The left half of a giant beetle's domed back; it has to look like a wing case and be soft to the touch. Datum: the beetle's middle plane, at the level of the lower edge, in line with the lower front corner.

It lies over a cage of 5 mm rods, which should bed in by 1 mm. Less that 1 mm, the cage's half width and height are 270 and 293 mm at 33 mm back, 292 and 321 at 188, 302 and 327 at 348, 284 and 291 at 528, 226 and 217 at 688. The rods run on straight for 12 mm past the last of these.

The front edge meets the next shell on a plane that leans back 11°. The lower edge meets the belly: it starts 75 mm up, falls to 35 at 58 mm back and 9 at 128, and is level from 198 on. The right half joins at the middle plane. Keep within 450 mm of that plane. It stands in rain. 20 a year.

Soft skin over a rod cage, 20 times a year: I cast it in foam, in a mould that we build once, and seal it with elastic paint. Carving each one would repeat the whole shaping.

The mould stands dome up. A core forms the hollow and the lower edge, so the outside may only widen downward. That suits the look: the edge flares out by 16 mm at the bottom, to 372 mm from the middle plane, and the flare draws freely.

The hollow follows the cage in straight runs from hoop to hoop, so the rods bear along their length. The last run goes straight on past the last hoop, to 703 mm back, where the hollow's half width and height are 221 and 210 mm. If the hollow drew in from the hoop itself, at 688 mm back, the rods' ends would press 5 to 7 mm into the foam instead of 1. At the widest place the foam is about 55 mm thick at the side, just above the flare.

Along the middle plane the surface dips about 15 mm, so that the two halves read as separate wing cases. About 29 mm of foam is left under this crease at the highest part of the back, and there the halves are glued face to face, which closes the seam against rain.

CAD program (CadQuery, mm):

```python
"""Left wing case. x runs to the beetle's left, y toward its tail and z up; the brief's datum lies at (0, 272, 275)."""

import math
from itertools import accumulate
import cadquery as cq

FLOOR_Z = 275  # the level of the lower edge, where it meets the belly's flat top
BEDDED = 1  # how far the form reaches past the middle plane before it is cut there; as much as the rods' bed, which HOOPS already allows for
TAIL = 1300
SKY = 800
WING_FULL = 2.02  # how full a section is: 2 is an ellipse
SHIELD_RIM = [(-100, 336), (-42, 313), (130, 322), (190, 324), (245, 330), (272, 350)]  # y, z of the lower edge of the shield, the next shell; its last point is this part's lower front corner
WAIST_LEAN = 11  # the seam between shield and wing cases leans back
WING_ROWS = [(255, 296, 566), (330, 320, 602), (420, 342, 630), (560, 356, 644), (700, 350, 630), (850, 320, 585), (980, 266, 520), (1080, 186, 442),
             (1135, 106, 368), (1158, 30, 305)]
WING_RIM = [(330, 310), (400, 284), (470, FLOOR_Z)]
GROOVE_DEEP, GROOVE_W = 16, 13  # the crease between the wing cases, which are glued together under it
LIP_OUT, LIP_H = 16, 38  # the flared edge of the wing cases
ARCH_Z, ARCH_SIDE = 330, 45  # the hoops' arches spring from this height; their side arcs span this angle
HOOPS = [(15, 238, 606), (150, 266, 612), (305, 270, 568), (460, 292, 596), (620, 302, 602), (800, 284, 566), (960, 226, 492)]  # y, half width, top
ROOM_FRONT = [(-230, 192, 568, 412), (-150, 216, 598, 410), (-80, 230, 606, 368), (-25, 232, 603)]
ROOM_TAIL = [(975, 220.6, 485.1), (1050, 150, 415)]  # the first carries the last straight run on past the rods' ends


def sin(degrees):
    return math.sin(math.radians(degrees))


def cos(degrees):
    return math.cos(math.radians(degrees))


def tan(degrees):
    return math.tan(math.radians(degrees))


def bell(u):
    return math.exp(-u * u)


def curve(knots, rows):
    """A function that gives the row at any place on smooth curves through the rows."""
    rates = [[(v - u) / (t - s) for u, v in zip(a, b)] for a, b, s, t in zip(rows, rows[1:], knots, knots[1:])]
    spans = [t - s for s, t in zip(knots, knots[1:])]
    slopes = [[(p * h + q * g) / (g + h) for p, q in zip(a, b)] for a, b, g, h in zip(rates, rates[1:], spans, spans[1:])]
    slopes = [[2 * p - q for p, q in zip(rates[0], slopes[0])], *slopes, [2 * p - q for p, q in zip(rates[-1], slopes[-1])]]

    def row(place):
        k = min(max(sum(place >= s for s in knots) - 1, 0), len(spans) - 1)
        h, t = spans[k], (place - knots[k]) / spans[k]
        return [(1 + 2 * t) * (1 - t) ** 2 * a + t * (1 - t) ** 2 * h * p + t * t * (3 - 2 * t) * b + t * t * (t - 1) * h * q
                for a, b, p, q in zip(rows[k], rows[k + 1], slopes[k], slopes[k + 1])]

    return row


def even(rows, step):
    """Rows about a step apart, through the given ones."""
    knots = [0, *accumulate(math.dist(a, b) for a, b in zip(rows, rows[1:]))]
    row, count = curve(knots, rows), math.ceil(knots[-1] / step)
    return [row(knots[-1] * k / count) for k in range(count + 1)]


def oval(angle, fullness):
    """The point at that angle on an outline of half sizes 1."""
    reach = (abs(cos(angle)) ** fullness + abs(sin(angle)) ** fullness) ** (-1 / fullness)
    return reach * cos(angle), reach * sin(angle)


def arch(wide, top, spring=ARCH_Z):
    """Side and crown radius of a three-centred arch."""
    rise, c, s = top - spring, cos(ARCH_SIDE), sin(ARCH_SIDE)
    crown = (wide * s - rise * (1 - c)) / (c * s - (1 - s) * (1 - c))
    return (wide - crown * c) / (1 - c), crown


def room():
    """The hollow of the body: straight from hoop to hoop."""
    outlines = []
    for y, wide, top, *higher in ROOM_FRONT + HOOPS + ROOM_TAIL:
        spring = max([ARCH_Z, *higher])
        side = arch(wide, top, spring)[0]
        left = [(wide - side * (1 - cos(a)), spring + side * sin(a)) for a in (0, ARCH_SIDE / 2, ARCH_SIDE)]
        right = [(-x, z) for x, z in left[::-1]]
        outlines.append(
            cq.Workplane("XZ", origin=(0, y, 0))
            .moveTo(wide, FLOOR_Z)
            .lineTo(*left[0])
            .threePointArc(left[1], left[2])
            .threePointArc((0, top), right[0])
            .threePointArc(right[1], right[2])
            .lineTo(-wide, FLOOR_Z)
            .close()
            .val()
        )
    return cq.Solid.makeLoft(outlines, True)


def waist(z):
    """y, z on the seam between shield and wing cases."""
    y, low = SHIELD_RIM[-1]
    return y + (z - low) * tan(WAIST_LEAN), z


def wing_side():
    """The side view of the wing case, drawn from the middle plane out to the left."""
    return (
        cq.Workplane("YZ")
        .moveTo(*waist(SKY))
        .lineTo(*SHIELD_RIM[-1])
        .spline(WING_RIM, includeCurrent=True)
        .lineTo(TAIL, FLOOR_Z)
        .lineTo(TAIL, SKY)
        .close()
        .extrude(600)
    )


def wing_form():
    """The left half of the dome, and a little more: it dips to the groove and flares at its edge."""
    sections, foot = [], FLOOR_Z - 6
    for y, wide, top in even(WING_ROWS, 50):
        points, fade = [], min(1, (top - foot) / 150)
        for a in (0, 3, 6, 10, 15, 22, 30, 39, 48, 57, 65, 72, 78, 82, 85, 88, 90):
            u, v = oval(a, WING_FULL)
            x, z = wide * u, (top - foot) * v
            points.append((x + fade * LIP_OUT * u * bell(z / LIP_H) - BEDDED * v, foot + z - fade * GROOVE_DEEP * math.exp(-x / GROOVE_W)))
        sections.append(
            cq.Workplane("XZ", origin=(0, y, 0))
            .spline(points, parameters=list(range(len(points))))
            .lineTo(-BEDDED, foot)
            .close()
            .val()
        )
    return cq.Solid.makeLoft(sections)


def make_left_wing_case():
    return cq.Workplane(obj=wing_form()).intersect(wing_side()).cut(cq.Workplane(obj=room()))


result = make_left_wing_case()
```
